The underside of a robot's bridge beam is open, with motors and cables inside. Close it, in a way that a technician can undo from below to take a motor out.

Origin at the beam's middle, x along it. Two upright plates, 10 mm thick, run along the beam at y = ±45. In their lower edges are M3 threads: at x = -190, 12 and 190 in the front one (y = -45), and at x = -190, -12 and 190 in the rear one. End blocks begin at x = ±273.5, flush with the plates below, and each stands on a column as thick as itself. On both sides a carriage travels the length of the beam, and at the cover's height its nearest face is at y = ±76. Its guide blocks and their risers run above the cover from y = ±52 outward, 1 mm higher than the plates' lower edges. Below the cover two of its screw heads reach in to y = ±71, 7 mm lower than those edges. At either end of its travel, that face and the screw heads are at least 160 mm from the beam's middle. Nothing may touch the carriage. Cover and fasteners together may hang down 5 mm at most. Hands reach under the beam every day. One a machine, 300 a year.

A flat sheet is enough, since two plates 90 mm apart carry it along its whole length. I take 1.5 mm DC01 steel, cut by laser, 545 × 149 mm. It ends 1 mm short of each column and 1.5 mm short of the carriages' faces. The guide blocks pass 1 mm above it.

Folded edges would make it stiffer, but turned up they would hit the guide blocks' risers, and turned down they would stand right beside the moving carriages. The sheet overhangs the plates by only 24.5 mm, so it does without them.

Six holes of 3.8 mm take M3 screws from below. The 0.8 mm of play lets the sheet be centred between the carriages before it is tightened. With six screws out, the sheet doesn't drop straight down: the carriages' screw heads reach 3.5 mm under each long edge. With the mains off, the technician pushes the carriages to opposite ends of the beam and turns the sheet by 0.5°, so that its edges swing away from both. That gives 1.4 mm at each carriage (160 × sin 0.5°). With the gap of 1.5 mm, one long edge can then move in by 4.3 mm, past its screw heads, and goes down first. The corners still clear the columns by 0.4 mm. Once the sheet is off, the motors are open from beneath.

Fingers meet these edges, so they are broken by 0.3 mm with an abrasive brush, and the corners have a 2 mm radius. Powder coat follows.

CAD program (FreeCAD, mm):

```python
"""Beam bottom. Its underside is at z = 0; the plates' lower edges rest on its top, at z = 1.5."""

import FreeCAD as App
import Part
from FreeCAD import Vector

SHEET = 1.5
EDGE_BREAK = 0.3  # on cut edges that a hand meets; small sheets are tumbled instead
LOOSE = {3: 3.8, 4: 5.2}  # screw holes in covers
COLUMN_T = 25
COLUMN_X = 286
BEAM_X = COLUMN_X - COLUMN_T / 2
SLOT_Y = (74.5, 85.5)  # the carriage's slot in the beam's top and bottom
UNDER_SCREWS = (-190, 12, 190)
PLATE_T = 10
X_MOTOR_Y = 40


def drill(part, points, d, depth):
    holes = [Part.makeCylinder(d / 2, depth, Vector(x, y, 0)) for x, y in points]
    return part.cut(holes)


def panel(x, y, r, thickness):
    box = Part.makeBox(2 * x, 2 * y, thickness, Vector(-x, -y, 0))
    return box.makeFillet(r, [e for e in box.Edges if e.BoundBox.ZLength > thickness / 2])


def break_edges(part, size, thickness=SHEET):
    """Chamfers a sheet's cut rim."""
    return part.makeChamfer(size, [e for e in part.Edges if e.BoundBox.ZLength < thickness / 2])


BEAM_UNDER_SCREWS = [(s * u, -s * (X_MOTOR_Y + PLATE_T / 2)) for s in (-1, 1) for u in UNDER_SCREWS]

part = panel(BEAM_X - 1, SLOT_Y[0], 2, SHEET)
part = break_edges(part, EDGE_BREAK)
part = drill(part, BEAM_UNDER_SCREWS, LOOSE[3], SHEET)

result = part
Part.show(result)
```
